Solar wings on a spacecraft unfold once and must then stay flat. This is the moving half of their hinge, fixed to the outer panel's edge. Twelve a year.

Origin on the hinge axis (y), x towards the panel, z up.
- Panel edge face at x = 55; the panel is 22 mm thick, centred at z = -22. Two M5 screws enter it at y = -45 and 30.
- The fixed fork has a 21 mm slot centred on y = 0, a 10 mm pin in a 12 × 20 mm bush, and a stop face at x = -43, from z = -33 to -11.
- When flat, an 8 mm latch pin shoots along y at x = -15, z = 0.
- A damper's arm is screwed, M5, to a face at y = -70, at x = 49, z = -22.
- The hinge spring's 2.5 mm leg presses down on a face at z = -11, at y = -62, and reaches x = 52.

It turns 180°. Springs give 1.8 N m folded and 0.45 N m flat; launch adds about 200 N.

The loads are small, so position counts: pin, latch and stop must agree when the wing is flat. One milled piece holds all three. I use 7075-T6, which machines cleanly; the load alone would allow a weaker alloy.

A 20 mm blade runs in the fork's slot with 0.5 mm on each side. Its nose has a 22 mm radius round the axis, with a reamed 12 mm seat for the bush and a reamed 8 mm latch hole. That leaves 5 mm between the holes and, with the flank that runs down to the heel, 5.5 mm outside the latch.

Below, a heel 8 mm high reaches back to x = -43 and meets the fork's face. At about 29 mm from the axis, 0.45 N m presses it there with about 16 N. It swings away from the fork as the wing folds.

The foot is 12 mm thick, 116 mm long and as high as the panel, so it adds nothing to the folded stack. Its end carries the damper's M5 thread.

The model, in build123d:

```python
"""Hinge tongue. Its heel meets the fork's foot when the wing is flat."""

import math
from build123d import *

PITCH = {3: 0.5, 4: 0.7, 5: 0.8, 6: 1.0, 8: 1.25, 12: 1.75, 16: 1.5}
CLEAR = {3: 3.4, 4: 4.5, 5: 5.5, 6: 6.6, 8: 9, 12: 13}
CUTTER_R = 8.5  # radius of a fin's optional blend, which this piece doesn't use
WING_THICK = 22
GAP = 110
HINGE_LIFT, HINGE_NOSE, HINGE_FOOT, HINGE_SPAN = 22, 22, 12, (-70, 46)
BLADE = 10
HINGE_SCREWS = (-45, 30)
BUSH_D = 12
LATCH_R = 15
LATCH_D = 8
DOWN = (Align.CENTER, Align.CENTER, Align.MAX)


def facing(point, z_dir, x_dir=None):
    """A place at this point whose z axis points along z_dir."""
    return Location(Plane(point, x_dir=x_dir, z_dir=z_dir))


def drilled(places, diameter, depth):
    with Locations(*places):
        Cylinder(diameter / 2, depth, align=DOWN, mode=Mode.SUBTRACT)


def tapped(places, thread, depth):
    """Blind tapped holes, with the tap drill three pitches deeper."""
    drilled(places, thread, depth)
    drilled(places, round(thread - PITCH[thread], 1), depth + 3 * PITCH[thread])


FOOT_BACK, FOOT_FACE = GAP / 2, GAP / 2 - HINGE_FOOT
FOOT_LOW, FOOT_TOP = -HINGE_LIFT - WING_THICK / 2, -HINGE_LIFT + WING_THICK / 2


def hinge_foot(side):
    with Locations((side * (FOOT_BACK + FOOT_FACE) / 2, sum(HINGE_SPAN) / 2, -HINGE_LIFT)):
        Box(HINGE_FOOT, HINGE_SPAN[1] - HINGE_SPAN[0], WING_THICK)
    tapped([damper_seat(side)], 5, 11)


def damper_seat(side, out=0):
    return facing((side * (FOOT_BACK + FOOT_FACE) / 2, HINGE_SPAN[0] - out, -HINGE_LIFT), (0, -1, 0))


def hinge_screws(side):
    return [facing((side * FOOT_FACE, y, -HINGE_LIFT), (-side, 0, 0)) for y in HINGE_SCREWS]


def hinge_fin(y, corners, blend=False):
    """A fin round the hinge line: straight sides from the corners onto the round nose."""
    def touch(point, turn):
        angle = math.atan2(point[1], point[0]) + turn * math.acos(HINGE_NOSE / math.hypot(*point))
        return HINGE_NOSE * math.cos(angle), HINGE_NOSE * math.sin(angle)
    with BuildSketch(Plane.XZ.offset(-y)) as fin:
        Circle(HINGE_NOSE)
        Polygon(touch(corners[0], -1), *corners, touch(corners[-1], 1), (0, 0), align=None)
        if blend:
            fillet(fin.vertices().sort_by_distance(corners[0])[0], CUTTER_R)
    return fin.sketch


with BuildPart() as tongue:
    extrude(hinge_fin(BLADE, [(-FOOT_FACE, FOOT_LOW + 8), (-FOOT_FACE, FOOT_LOW), (FOOT_BACK, FOOT_LOW), (FOOT_BACK, FOOT_TOP)]), amount=2 * BLADE)
    hinge_foot(1)
    drilled(hinge_screws(1), CLEAR[5], HINGE_FOOT)
    drilled([facing((0, BLADE, 0), (0, 1, 0))], BUSH_D, 2 * BLADE)
    drilled([facing((-LATCH_R, BLADE, 0), (0, 1, 0))], LATCH_D, 2 * BLADE)

result = tongue.part
```
